- Closes the underside of a drone's front arm and is the leg it lands on. Left and right arms have the same openings.
- Datum: arm's hinge axis at the top of its root, x toward the motor, z up, mm. Ground: z −36.3.
- Arm: a channel 8.6 wide with 1.1 walls. Lower edge z −7.8 to x 16.5, then down to −10.7 from x 23.5. Round motor seat, radius 9.4, at x 72.5, with a gusset whose sides leave the seat at a tangent and run toward a point at x 52.5; the seat's floor has its underside at z −4.0.
- Hinge hub 8.2 across at the origin, inside a round knuckle 14 across with 1.1 walls; wires run round the hub and must stay in.
- Screw bosses at x 28 and 54, tips z −8.0, for 1.7 × 5 screws with 3.2 heads.
- Lamp at x 45, shining down, 3.2 × 1.8.
- A radio aerial strip, 24 × 3.4 × 0.5, has to stand upright below the motor.
- Landing load: 5 N up at the foot.
- 120,000 a year.

Cover and leg are one ABS moulding, symmetrical about the arm, so a single mould serves both sides. ABS also lets the aerial work inside the leg.

The leg stands at about x 76, but the last screw is at x 54. If the 1.1 mm plate alone carried 5 N over that distance, its 6 mm width would see about 90 MPa, twice what ABS bears. So a rim stands up from the plate inside the motor seat and stops 0.05 mm short of its floor. A landing then pushes straight into the arm.

The leg tapers from 5.8 × 9 mm to 2.8 × 7.4 mm. It is hollow for 19 mm, which evens out the wall for moulding that far and houses the aerial; the strip's upper end stands in the space under the motor. The last 6.6 mm are solid and up to 3.6 mm thick, three times the wall, so the foot cools slowest and its faces may sink a little.

At the hinge, a hole of 8.5 mm leaves a ring round the hub, which shuts in the wires. The screw heads sink into wells, and a small window lets out the lamp's light.

The part in CadQuery (millimetres):

```python
"""Leg cover."""

import math
import cadquery as cq

WALL, RIB, DRAFT = 1.1, 1.0, 1.0  # this part's walls and ribs, and the draft in degrees
CLEAR_D = 2.0
HEAD_ROOM_D = 3.5
HEAD_ROOM = 1.6
TOP, LENGTH, HALF, BELLY, SEAT = 36.3, 72.5, 4.3, -10.7, -1.1
RAMP = (16.5, 23.5)
ROOT_H = 7.8
KNUCKLE_R = 7
SEAT_R = 9.4
GUSSET = 20
HUB_D = 8.2
COVER_SCREWS = (28, 54)
LAMP_X = 45
LEG_TOP, LEG_FOOT, LEG_OUT, LEG_CORE = (5.8, 9), (2.8, 7.4), (3.2, 3.8), 19
BASE_SINK = 1.8
FAR = 150
LOW = -14
INSET = WALL + 0.15


def slope(degrees):
    return math.tan(math.radians(degrees))


def drafted(x0, x1, y0, y1, z0, z1, inset=0.0, draft=DRAFT):
    """A rectangle drawn from z0 to z1, narrowing on the way."""
    end = inset + abs(z1 - z0) * slope(draft)
    return (
        cq.Workplane("XY", origin=((x0 + x1) / 2, (y0 + y1) / 2, z0))
        .rect(x1 - x0 - 2 * inset, y1 - y0 - 2 * inset)
        .workplane(offset=z1 - z0)
        .rect(x1 - x0 - 2 * end, y1 - y0 - 2 * end)
        .loft(ruled=True)
    )


def peg(at, d, z0, z1, draft=DRAFT):
    """A round boss or hole, d across at z0 and narrowing toward z1."""
    height = abs(z1 - z0)
    direction = cq.Vector(0, 0, math.copysign(1, z1 - z0))
    return cq.Workplane(
        obj=cq.Solid.makeCone(d / 2, d / 2 - height * slope(draft), height, cq.Vector(at[0], at[1], z0), direction)
    )


def under(profile):
    """All that lies under a line of (x, z), which runs on level at both ends."""
    points = [(-FAR, profile[0][1]), *profile, (FAR, profile[-1][1]), (FAR, -FAR), (-FAR, -FAR)]
    return cq.Workplane("XZ").polyline(points).close().extrude(FAR, both=True)


def underside(lift=0.0):
    """All below the arm's lower edge, raised by lift."""
    return under([(RAMP[0], -ROOT_H + lift), (RAMP[1], BELLY + lift)])


def low_inset(inset):
    """The inset at the bottom of the draft that gives this inset at the arm's root."""
    return inset + (LOW + ROOT_H) * slope(DRAFT)


def arm_plan(inset):
    """Beam and motor seat with its gusset, drafted from below."""
    shift = low_inset(inset)
    beam = drafted(0, LENGTH - 4, -HALF, HALF, LOW, 0, shift)
    touch = math.asin(SEAT_R / GUSSET) + math.pi / 2
    sections = []
    for z in (LOW, 0):
        r = SEAT_R - shift - (z - LOW) * slope(DRAFT)
        x, y = r * math.cos(touch), r * math.sin(touch)
        sections.append(
            cq.Workplane("XY", origin=(LENGTH, 0, z))
            .moveTo(-r * GUSSET / SEAT_R, 0)
            .lineTo(x, -y)
            .threePointArc((r, 0), (x, y))
            .close()
            .val()
        )
    return beam.union(cq.Workplane(obj=cq.Solid.makeLoft(sections, True)))


def leg(wall, depth):
    """The landing leg down to that depth under the cover, or its hollow."""
    height, sections = TOP + BELLY, []
    for down in (-0.5 - 2 * wall, depth):
        x, w, d = (a + (b - a) * down / height for a, b in (LEG_OUT, *zip(LEG_TOP, LEG_FOOT)))
        section = cq.Sketch().rect(w - 2 * wall, d - 2 * wall).vertices().fillet(max(1 - wall, 0.2))
        sections.append(section.moved(cq.Location(cq.Vector(LENGTH + x, 0, BELLY - down))))
    return cq.Workplane("XY").placeSketch(*sections).loft(ruled=True)


def leg_skirt():
    """A rim that stands up into the motor seat and runs back to the screw, so that the arm takes a knock on the leg"""
    plate, top = BELLY + WALL, SEAT - BASE_SINK - WALL - 0.05
    outer = arm_plan(INSET)
    inner = arm_plan(INSET + WALL).mirror("XY", (0, 0, -7))  # drafted the other way
    rim = outer.cut(inner).intersect(under([(LENGTH - 11, plate + 2), (LENGTH - 8, top)]))
    # a rib that widens toward its root
    across = drafted(LENGTH - 0.2, LENGTH + RIB, -SEAT_R, SEAT_R, plate + 0.9, BELLY, draft=-0.6).intersect(outer)
    room = cq.Workplane("XY", origin=(COVER_SCREWS[1], 0, BELLY + 0.3)).box(
        FAR, 2 * FAR, -BELLY - 0.3, centered=(False, True, False)
    )
    return rim.union(across).intersect(room)


cover = arm_plan(INSET).union(peg((0, 0), 2 * (KNUCKLE_R - low_inset(INSET)), LOW, 0))
# a ring round the hub shuts the wires into the knuckle
cover = cover.cut(cq.Workplane("XY", origin=(0, 0, -ROOT_H - 1)).circle((HUB_D + 0.3) / 2).extrude(ROOT_H + 1))
cover = cover.intersect(underside(WALL)).cut(underside())
cover = cover.union(leg_skirt())

# screw wells and the lamp's window
for x in COVER_SCREWS:
    seat = BELLY + HEAD_ROOM
    cover = (
        cover.union(peg((x, 0), HEAD_ROOM_D + 2 * RIB, seat + WALL, BELLY + 0.5, -DRAFT))
        .cut(peg((x, 0), HEAD_ROOM_D, seat, BELLY - 1, -DRAFT))
        .cut(cq.Workplane("XY", origin=(x, 0, BELLY)).circle(CLEAR_D / 2).extrude(-BELLY))
    )
cover = cover.cut(cq.Workplane("XY", origin=(LAMP_X, 0, BELLY)).box(3.6, 2.2, 3 * WALL))

cover = cover.union(leg(0, TOP + BELLY)).cut(leg(WALL, LEG_CORE))

result = cover
```
